The head of a robot's wrist bends between two prongs. This part carries it on the side away from the reducer, and a drive shaft runs through it. Distances are from the wrist's centre, along the bend axis.

- Head: face at 37.5 mm, a 36 mm bore and five M3 threads on a 43 mm circle. Grease behind it must stay in.
- Prong: a 50 × 65 × 7 mm ball bearing between 42 and 49 mm.
- Shaft: two 10 × 22 × 6 mm bearings, at 25 to 31 and 50 to 56 mm, and a 12 × 20 × 5 mm lip seal at 32 to 37 mm. The shaft is 12 mm thick between the bearings.
- A pulley's teeth turn from 57 mm outward.
- Load: 400 N sideways, 211 mm from the bend axis. Over the 75 mm between the head's two supports this makes 1.13 kN.
- 300 a year.

Three bearings and a seal must share one axis, so this is a single turned piece. C45 lets the bearing journal be ground.

A spigot for the 36 mm bore reaches in to 25 mm and takes the radial load, so the M3 screws only clamp. It has an O-ring groove, which keeps the grease in the head. The outer journal is 50.005 mm, a light press for the prong's bearing, and a 55 mm rim at 49 mm stops its inner ring.

Inside, each end has a seat of 22.03 mm, 6 mm deep. The shaft's outer rings slide in with retaining compound, so no press force crosses the balls. The seal sits behind the inner bearing, and an 18 mm bore clears the shaft.

Five M3 screws pass lengthways between the shaft's bearings and the journal, with their heads sunk 3 mm into the outer end. That end lies at 56 mm, 1 mm short of the pulley's teeth.

CAD program (build123d, mm):

```python
"""Trunnion."""

import math
from typing import NamedTuple
from build123d import *

FIT = 0.04
LEAD_IN = 0.5
DRILL_POINT = 140
JIG_POINT = 118
PITCH = {3: 0.5, 4: 0.7, 5: 0.8, 6: 1, 8: 1.25, 10: 1.5, 12: 1.75}
TAP_DRILL = {3: 2.5, 4: 3.3, 5: 4.2, 6: 5, 8: 6.8, 10: 8.5, 12: 10.2}
CLEARANCE = {3: 3.4, 4: 4.5, 5: 5.5, 6: 6.6, 8: 9, 10: 11}
COUNTERBORE = {3: 6, 4: 7.5, 5: 10, 6: 11, 8: 14, 10: 17.5}
DOWEL = (6, 16, 10)


def polar(r, degrees):
    return r * math.cos(math.radians(degrees)), r * math.sin(math.radians(degrees))


def ring(d, count, start=0):
    return [polar(d / 2, start + 360 * k / count) for k in range(count)]


def up(z, x=0, y=0):
    return Plane((x, y, z), (1, 0, 0), (0, 0, 1))


def down(z, x=0, y=0):
    return Plane((x, y, z), (1, 0, 0), (0, 0, -1))


def near(y, x=0, z=0):
    return Plane((x, y, z), (1, 0, 0), (0, -1, 0))


class Holes(NamedTuple):
    """A pattern of holes that go into face. kind: drill, tap, ream, or gauge (reamed in a jig, right to the drill's point); sink: the depth of a counterbore of diameter head."""
    face: Plane
    spots: list
    d: float
    depth: float
    kind: str = "drill"
    blind: bool = False
    head: float = 0
    sink: float = 0

    @property
    def drilled(self):
        """How deep the drill cuts its full diameter."""
        return self.depth + self.blind * (2 * PITCH[self.d] if self.kind == "tap" else 1 if self.kind == "ream" else 0)

    @property
    def drill_d(self):
        return TAP_DRILL[self.d] if self.kind == "tap" else self.d if self.kind == "drill" else round(self.d - 0.2, 1)

    def at(self, place):
        return self._replace(face=Plane(place * self.face.location))

    def places(self, z=0):
        return [self.face.location * Pos(x, y, z) for x, y in self.spots]

    def threads(self):
        return [{"male": False, "d": self.d, "pitch": PITCH[self.d], "from": tuple(a.position), "to": tuple(b.position)} for a, b in zip(self.places(), self.places(-self.depth))]


class Pin(NamedTuple):
    """The diamond pin that clocks a screwed joint: pressed into the piece behind face, and a sliding fit in the other.
    The joint's spigot alone centres it, so the pin is set with its lands along the circle and its relief toward the axis."""
    face: Plane
    spot: tuple
    size: tuple = DOWEL

    def at(self, place):
        return self._replace(face=Plane(place * self.face.location))

    @property
    def tight(self):
        return Holes(self.face, [self.spot], self.size[0], self.size[2], "ream", True)

    @property
    def sliding(self):
        d, length, sunk = self.size
        return Holes(Plane(self.face.location * down(0, *self.spot).location), [(0, 0)], d, length - sunk + 1, "ream", True)

    @property
    def place(self):
        return self.tight.places(-self.size[2])[0] * Rot(0, 0, math.degrees(math.atan2(self.spot[1], self.spot[0])))


class Bolts(NamedTuple):
    """A screwed joint. face is the joint face and looks toward the heads, which bear grip above it."""
    face: Plane
    spots: list
    size: float
    length: float
    grip: float

    def at(self, place):
        return self._replace(face=Plane(place * self.face.location))

    def tapped(self, through=0):
        return Holes(self.face, self.spots, self.size, through or math.ceil(self.length - self.grip + 1.5 * PITCH[self.size]), "tap", not through)

    def clear(self, sink=0):
        return Holes(self.face.offset(self.grip + sink), self.spots, CLEARANCE[self.size], self.grip + sink, head=COUNTERBORE[self.size] * bool(sink), sink=sink)

    def heads(self, frame=Location()):
        return [frame * self.face.location * Pos(x, y, self.grip) for x, y in self.spots]

    def pin(self, angle=0):
        """A dowel on the screws' circle."""
        return Pin(self.face, polar(math.hypot(*self.spots[0]), angle))


class Seat(NamedTuple):
    """A stepped bore in face: (diameter, depth) from the widest step down. Those named in fits have a lead-in."""
    face: Plane
    steps: list
    fits: tuple = ()

    def at(self, place):
        return self._replace(face=Plane(place * self.face.location))

    @property
    def line(self):
        """Its wall as (radius, depth) points, from the mouth down."""
        points, top = [], 0
        for d, depth in self.steps:
            lead = LEAD_IN * (d in self.fits)
            points += [(d / 2 + lead, top)] + [(d / 2, top + lead)] * bool(lead) + [(d / 2, depth)]
            top = depth
        return points


J5_OUTPUT_Y = 18
SIDE_BEARING, SHAFT_BEARING = (50, 65, 7), (10, 22, 6)  # 6810 and 6900
SHAFT_BORE = SHAFT_BEARING[1] + 0.03
SIDE_JOURNAL = SIDE_BEARING[0] + 0.005
HEAD_Y = 37.5
HEAD_BORE = Seat(near(-HEAD_Y), [(36, HEAD_Y + J5_OUTPUT_Y)], (36,))
TRUNNION_Y, TRUNNION_RIM = (25, 49, 56), 55  # inner end, rim, outer end
TRUNNION_GROOVE = (33, 31, 34)
SHAFT_SEAL = (12, 20, 5)
TRUNNION_BOLTS = Bolts(up(HEAD_Y), ring(43, 5, 90), 3, 25, TRUNNION_Y[2] - HEAD_Y - 3)


def turn(profile, on=Plane.XY, mode=Mode.ADD):
    """Revolves (radius, z) points about the plane's z; a third number rounds that corner."""
    with BuildSketch(Plane(on.origin, on.x_dir, -on.y_dir)) as section:
        Polygon(*[p[:2] for p in profile], align=None)
        for r, z, radius in (p for p in profile if len(p) > 2):
            fillet(section.vertices().sort_by_distance((r, z, 0))[0], radius)
    revolve(section.sketch, Axis(on.origin, on.z_dir), mode=mode)


def tube(inner, outer, z0, z1, on=Plane.XY, mode=Mode.ADD):
    turn([(inner / 2, z0), (outer / 2, z0), (outer / 2, z1), (inner / 2, z1)], on, mode)


def spigot(d, root, tip, play=FIT):
    """The line of a spigot for a bore of diameter d, from its root to its tip."""
    r = (d - play) / 2
    return [(r, root), (r, tip - math.copysign(LEAD_IN, tip - root)), (r - LEAD_IN, tip)]


def closed(line):
    """The half section of a round piece with that outer line."""
    return [(0, line[0][1]), *line, (0, line[-1][1])]


def sink(seat):
    turn(closed([(r, -depth) for r, depth in seat.line]), seat.face, Mode.SUBTRACT)


def drill(*patterns):
    for holes in patterns:
        r, core, point = holes.d / 2, holes.drill_d / 2, JIG_POINT if holes.kind == "gauge" else DRILL_POINT
        profile = [(0, 0)] + ([(holes.head / 2, 0), (holes.head / 2, -holes.sink), (r, -holes.sink)] if holes.sink else [(r, 0)]) + [(r, -holes.depth)]
        if holes.blind:
            profile += [(core, -holes.depth), (core, -holes.drilled)] * (core < r) + [(0, -holes.drilled - core / math.tan(math.radians(point / 2)))]
        else:
            profile.append((0, -holes.depth))
        with BuildPart(mode=Mode.PRIVATE) as tool:
            turn(profile)
        with Locations(*holes.places()):
            add(tool.part, mode=Mode.SUBTRACT)


TRUNNION_SEATS = [Seat(up(TRUNNION_Y[2]), [(SHAFT_BORE, SHAFT_BEARING[2]), (18, TRUNNION_Y[2] - TRUNNION_Y[0])], (SHAFT_BORE,)),
                  Seat(down(TRUNNION_Y[0]), [(SHAFT_BORE, SHAFT_BEARING[2]), (SHAFT_SEAL[1], SHAFT_BEARING[2] + 1 + SHAFT_SEAL[2])], (SHAFT_BORE, SHAFT_SEAL[1]))]
TRUNNION_LINE = [*spigot(HEAD_BORE.steps[0][0], HEAD_Y, TRUNNION_Y[0])[::-1], (SIDE_JOURNAL / 2 - LEAD_IN, HEAD_Y), (SIDE_JOURNAL / 2, HEAD_Y + LEAD_IN), (SIDE_JOURNAL / 2, TRUNNION_Y[1]),
                 (TRUNNION_RIM / 2, TRUNNION_Y[1]), (TRUNNION_RIM / 2, TRUNNION_Y[2] - LEAD_IN), (TRUNNION_RIM / 2 - LEAD_IN, TRUNNION_Y[2])]

with BuildPart() as trunnion:
    turn(closed(TRUNNION_LINE))
    for seat in TRUNNION_SEATS:
        sink(seat)
    tube(TRUNNION_GROOVE[0], TRUNNION_RIM, *TRUNNION_GROOVE[1:], mode=Mode.SUBTRACT)
    drill(TRUNNION_BOLTS.clear(3))

result = trunnion.part
```
